The body carries a screw pickup head in a 6 mm bracket plate with a 16.5 mm hole, held by a 3 mm thick M16 x 1 nut on top at 1.6 kN; 2,000 are needed a year. Measured from the plate's underside, it takes a guide bush (head 11.96 x 7 with an O-ring 10 x 1 round it, top 9 above, 0.5 mm chamfer below; sleeve 6.5 x 4) under a DIN 472-12 circlip, a radial M5 x 0.8 hose fitting 12 below, and a 14 mm barrel 18 below (bore 12.4 x 3.5, then M12 x 0.75, O-ring 10.5 x 1). A 6.85 mm hexagonal key must slide without turning, its end rising from 24 to 17 below and stopping there under 30 N; a 10 mm spring of 0.8 wire bears 36 below, a 4 mm bit turns through the middle in 86 kPa of vacuum, and knocks put 4 N m on the mounting.

The body must clamp, seal and stop on one centre line, so it is turned from stainless 303, with the port milled and the socket broached.

An 18.5 mm collar bears under the plate. Its contact ring needs about 970 N to stay shut at 4 N m, and has 1.6 kN. The neck is 16.3 mm, and an undercut at its foot lets the plate lie flat.

The 12 mm bush seat ends in a 0.5 mm cone, which stops the bush. Below it the bore narrows to 5.2 mm. That leaves 4.5 mm of wall at the port, over five turns of M5, and still passes air round the bit.

The spigot carries a 12.36 mm pilot with the O-ring groove, then the M12 thread, then a plain 11 mm nose whose end seats the spring. Inside is a 7.0 mm hexagon socket, 7 long. An 8.4 mm chamber behind it clears broach and key, and its floor stops the key.

The model, in CadQuery:

```python
"""Body. Its top face is at z = 0, and the plate's underside at z = -12."""

import math
import cadquery as cq

EDGE = 0.2  # broken edges
LEAD_IN = 0.3  # chamfer of bores and of the ends that enter them
PLAY = 0.04  # of running fits, taken off the shaft
DRILL_POINT = 140
RELIEF_WIDTH, THREAD_CHAMFER = 1.3, 0.5  # of the inner run-outs and thread starts
SQUEEZED_CORD = 0.8
RING_GROOVE_WIDTH = 1.3
RING_LEAD, RING_LEAD_ANGLE = 0.7, 20  # the mouth of a bore that takes an O-ring
RING_FLARE = 2 * RING_LEAD * math.tan(math.radians(RING_LEAD_ANGLE))
MOUNT_D, MOUNT_PITCH = 16.0, 1.0  # M16 x 1, for the lock nut
MOUNT_CHAMFER = 0.7
MOUNT_RELIEF_D, MOUNT_RELIEF_WIDTH = 14.6, 0.9
MOUNT_ROOT_D, MOUNT_ROOT_WIDTH, THREAD_ANGLE = 14.75, 0.12, 60
BARE_TURNS = 2.75  # these stand above the nut and are drawn; the thread is cut on to the relief, but drawn plain there
NECK_D, NECK_DEPTH = 16.3, 6.9
UNDERCUT_D, UNDERCUT_WIDTH = 15.9, 0.5  # at the neck's foot, so that the bracket lies flat on the collar
COLLAR_D, COLLAR_DEPTH, COLLAR_WIDTH = 18.5, 12.0, 2.5
CHEST_D, CHEST_END = 16.0, 29.0  # the section that carries the port
BARREL_D = 14.0
BARREL_START = CHEST_END + (CHEST_D - BARREL_D) / 2
PORT_DEPTH = 24.0
PORT_D = 5.0
SPOT_FACE_D, SPOT_FACE_X = 8.5, 7.1
THROAT_D = 5.2  # narrow at the port, which leaves 4.5 of wall for its thread
SEAT_D, SEAT_DEPTH = 12.0, 10.0  # H7, for the guide bush
SEAT_CONE = 0.5  # its floor stops the bush
POCKET_D, POCKET_DEPTH = SEAT_D - 2 * SEAT_CONE, 19.0  # under the seat, takes the bush's sleeve
CLIP_GROOVE_D, CLIP_GROOVE_WIDTH, CLIP_GROOVE_DEPTH = 12.5, 1.1, 1.8  # DIN 472, size 12; its lower edge is eased for the O-ring
JOINT_D = 12.0
JOINT_THREAD_END = 12.0
JOINT_RELIEF_D = 11.0
NOSE_D, JOINT_LENGTH = JOINT_D - 2 * THREAD_CHAMFER, 18.0  # a plain nose, which leads the barrel on and seats the spring
PILOT_D, PILOT_LENGTH = 12.4, 3.2  # centres the barrel
PILOT_GROOVE_D, PILOT_GROOVE_DEPTH = PILOT_D - 2 * SQUEEZED_CORD, 1.0
BODY_LENGTH = BARREL_START + JOINT_LENGTH
SOCKET_FLATS, SOCKET_LENGTH, SOCKET_D = 7.0, 7.0, 7.2  # hexagon that keeps the key from turning, and the broach's pilot hole
CHAMBER_D, SOCKET_DEPTH = 8.4, 19.0  # behind it, clears broach and key; its floor is the key's inner stop


def half_section(*corners):
    """A closed outline in the XZ plane from (diameter, height) corners, to be revolved about z."""
    return cq.Workplane("XZ").polyline([(d / 2, z) for d, z in corners]).close()


def point_length(d, to_d=0.0):
    """How far a drill's cone runs on from the diameter d."""
    return (d - to_d) / 2 / math.tan(math.radians(DRILL_POINT / 2))


def thread_groove(d, root_d, root_width, pitch, foot, top):
    """The groove of a right-hand thread between two heights, in half turns. It crosses the x axis at whole pitches."""
    rim_d = d + pitch / 10
    half = root_width / 2 + (rim_d - root_d) / 2 * math.tan(math.radians(THREAD_ANGLE / 2))
    path = cq.Wire.makeHelix(pitch, pitch / 2, d / 2)
    groove = half_section(
        (root_d, -root_width / 2), (rim_d, -half), (rim_d, half), (root_d, root_width / 2)
    ).sweep(path, isFrenet=True)
    heights = [foot + k * pitch / 2 for k in range(math.ceil(2 * (top - foot) / pitch))]
    return [groove.rotate((0, 0, 0), (0, 0, 1), 360 * z / pitch).translate((0, 0, z)) for z in heights]


collar_end, pilot_end, thread_end = COLLAR_DEPTH + COLLAR_WIDTH, BARREL_START + PILOT_LENGTH, BARREL_START + JOINT_THREAD_END
clip_groove_end, socket_floor = CLIP_GROOVE_DEPTH + CLIP_GROOVE_WIDTH, BODY_LENGTH - SOCKET_DEPTH
pilot_groove_start = BARREL_START + PILOT_GROOVE_DEPTH
pilot_groove_end = pilot_groove_start + RING_GROOVE_WIDTH

body = (
    half_section(
        (0, 0), (MOUNT_D, 0),
        (MOUNT_D, MOUNT_RELIEF_WIDTH - NECK_DEPTH), (MOUNT_RELIEF_D, MOUNT_RELIEF_WIDTH - NECK_DEPTH),
        (MOUNT_RELIEF_D, -NECK_DEPTH), (NECK_D, -NECK_DEPTH),
        (NECK_D, UNDERCUT_WIDTH - COLLAR_DEPTH), (UNDERCUT_D, UNDERCUT_WIDTH - COLLAR_DEPTH),
        (UNDERCUT_D, -COLLAR_DEPTH), (COLLAR_D, -COLLAR_DEPTH),
        (COLLAR_D, -collar_end), (CHEST_D, -collar_end), (CHEST_D, -CHEST_END),
        (BARREL_D, -BARREL_START), (PILOT_D - PLAY, -BARREL_START),
        (PILOT_D - PLAY, -pilot_groove_start), (PILOT_GROOVE_D, -pilot_groove_start),
        (PILOT_GROOVE_D, -pilot_groove_end), (PILOT_D - PLAY, -pilot_groove_end),
        (PILOT_D - PLAY, -pilot_end), (JOINT_RELIEF_D, -pilot_end),
        (JOINT_RELIEF_D, -pilot_end - RELIEF_WIDTH), (JOINT_D, -pilot_end - RELIEF_WIDTH),
        (JOINT_D, THREAD_CHAMFER - thread_end), (NOSE_D, -thread_end),
        (NOSE_D, -BODY_LENGTH), (0, -BODY_LENGTH),
    )
    .revolve()
    .faces(">Z").edges().chamfer(MOUNT_CHAMFER)
    .edges(cq.selectors.RadiusNthSelector(-1)).chamfer(EDGE)
    .faces("<Z").edges().chamfer(LEAD_IN)
)

# bores, from the top down
bores = half_section(
    (0, 0), (SEAT_D + RING_FLARE, 0), (SEAT_D, -RING_LEAD), (SEAT_D, -CLIP_GROOVE_DEPTH), (CLIP_GROOVE_D, -CLIP_GROOVE_DEPTH),
    (CLIP_GROOVE_D, -clip_groove_end), (SEAT_D, -clip_groove_end - RING_LEAD), (SEAT_D, SEAT_CONE - SEAT_DEPTH),
    (POCKET_D, -SEAT_DEPTH), (POCKET_D, -POCKET_DEPTH), (THROAT_D, -POCKET_DEPTH - point_length(POCKET_D, THROAT_D)),
    (THROAT_D, -socket_floor), (CHAMBER_D, -socket_floor), (CHAMBER_D, SOCKET_LENGTH - BODY_LENGTH), (SOCKET_D, SOCKET_LENGTH - BODY_LENGTH),
    (SOCKET_D, THREAD_CHAMFER - BODY_LENGTH), (SOCKET_D + 2 * THREAD_CHAMFER, -BODY_LENGTH), (0, -BODY_LENGTH),
).revolve()
socket = (
    cq.Workplane("XY", origin=(0, 0, -BODY_LENGTH))
    .polygon(6, SOCKET_FLATS / math.cos(math.radians(30)))
    .extrude(SOCKET_LENGTH)
)
body = body.cut(bores).cut(socket)

# port
port_plane = cq.Workplane("YZ", origin=(SPOT_FACE_X, 0, -PORT_DEPTH))
body = body.cut(port_plane.circle(SPOT_FACE_D / 2).extrude(CHEST_D))
body = body.cut(port_plane.circle(PORT_D / 2).extrude(-SPOT_FACE_X))

# the bare turns of the mounting thread
for half_turn in thread_groove(MOUNT_D, MOUNT_ROOT_D, MOUNT_ROOT_WIDTH, MOUNT_PITCH, -BARE_TURNS * MOUNT_PITCH, 0):
    body = body.cut(half_turn)

result = body
```
